Each front wheel of a pool robot needs a white outer face that hides the axle screw and keeps the track's guide teeth from walking off. Measured outward from the robot's middle, in mm:
1. The wheel offers a ring-shaped seat at 197, radii 50.6 to 52.8.
2. Its web, from 184 to 186.5, has four slots at 90°, 18.6 wide, between 46.4 and 49.4 from the axis. Behind the web, gears turn past the slots, and reach out to 180.8.
3. The guide teeth run from 191 to 196, at radii of 53.5 to 60.
4. The axle screw's head ends at 197, on the axis.
5. The face goes on last, from outside, without tools or loose fasteners, and must come off again for a new track.
6. Sun, chlorine, and knocks against pool walls.

Make 40,000 a year.

Sun and white colour decide for ASA, and the wheel's slots ask for a snap fit, so face and fingers are one injection moulding.

The disc has a radius of 58.5 mm and so covers 5 mm of the guide teeth's height, while staying inside the track. It is 3.5 mm thick near the rim. The middle is hollowed behind to about 2 mm, which saves plastic and clears the screw's head by 1.2 mm.

Four fingers, 18 mm wide and 1.8 mm thick, reach through the slots and hook 0.75 mm behind the web. Over 13.6 mm of length this bends them to a strain of 1.5 × 1.8 × 0.75 / 13.6² = 1.1%, low enough for ASA. The fingers end at 181.4, 0.6 mm clear of the gears. The hooks have a 25° ramp for going on and a 55° one on the return side, so the face can come off again. With 2300 MPa for ASA, each finger takes 18 N to bend; over the 55° ramp, with a friction of 0.2, that makes a pull of about 41 N, or 160 N for all four. The rim lies inside the track and gives the hand no hold for that, so the face is levered off with a flat screwdriver behind its rim, at the wheel's rear, where the track leaves it open.

The model, in CadQuery:

```python
"""Front wheel cap."""

import math
import cadquery as cq

WEB_IN = 184
WHEEL_OUT = 197
FRONT_NECK = 52.8
NECK_WALL = 2.2
FINGERS = 4
FRONT_FINGER_W = 18
FINGER_T = 1.8
BARB, BARB_LEAD, BARB_RETURN = 0.85, 25, 55
CAP_IN, CAP_OUT = WHEEL_OUT, 201
FRONT_CAP_R = 58.5


def tan(degrees):
    return math.tan(math.radians(degrees))


def finger_reach(neck, width):
    """How far from the axis a white face's fingers stand."""
    return math.sqrt((neck - NECK_WALL - 0.4) ** 2 - (width / 2 + 0.5) ** 2)


CREST_Z = WEB_IN - BARB / tan(BARB_RETURN)


def cap_fingers(neck, width):
    """Each hooks behind the web, with a ramp each way: it bends by 0.75 over 13.6, a strain of 1%."""
    r, root, tip = finger_reach(neck, width), CAP_IN + 1.5, CREST_Z - (BARB + 0.1) / tan(BARB_LEAD)
    side = [
        (r - FINGER_T - 0.5, root),
        (r - FINGER_T - 0.5, CAP_IN),
        (r - FINGER_T, CAP_IN - 0.8),
        (r - FINGER_T + 0.3, tip),
        (r - 0.1, tip),
        (r + BARB, CREST_Z),
        (r, WEB_IN),
        (r, root),
    ]
    front = cq.Workplane("YX", origin=(neck, 0, root)).rect(width, 2 * neck).extrude(root - tip, taper=1)
    finger = cq.Workplane("XZ").polyline(side).close().extrude(width, both=True).intersect(front)
    return [finger.rotate((0, 0, 0), (0, 0, 1), 360 * k / FINGERS) for k in range(FINGERS)]


r, root = FRONT_CAP_R, FRONT_NECK - NECK_WALL
cap = (
    cq.Workplane("XZ")
    .polyline([
        (0, CAP_IN + 1.2),
        (root - 4.6, CAP_IN + 1),
        (root - 4.2, CAP_IN),
        (r, CAP_IN),
        (r - 0.2, CAP_OUT - 0.5),
        (r - 4, CAP_OUT - 0.5),
        (r - 5.5, CAP_OUT - 1.1),
        (2, CAP_OUT - 0.6),
        (1.5, CAP_OUT - 1),
        (0, CAP_OUT - 1),
    ])
    .close()
    .revolve(360, (0, 0, 0), (0, 1, 0))
)
cap = cap.edges("%CIRCLE").filter(lambda e: abs(e.radius() - (r - 0.2)) < 0.01).fillet(1.2)
cap = cap.edges("%CIRCLE").filter(lambda e: r - 6 < e.radius() < r - 3).fillet(1)
for finger in cap_fingers(FRONT_NECK, FRONT_FINGER_W):
    cap = cap.union(finger)

result = cap
```
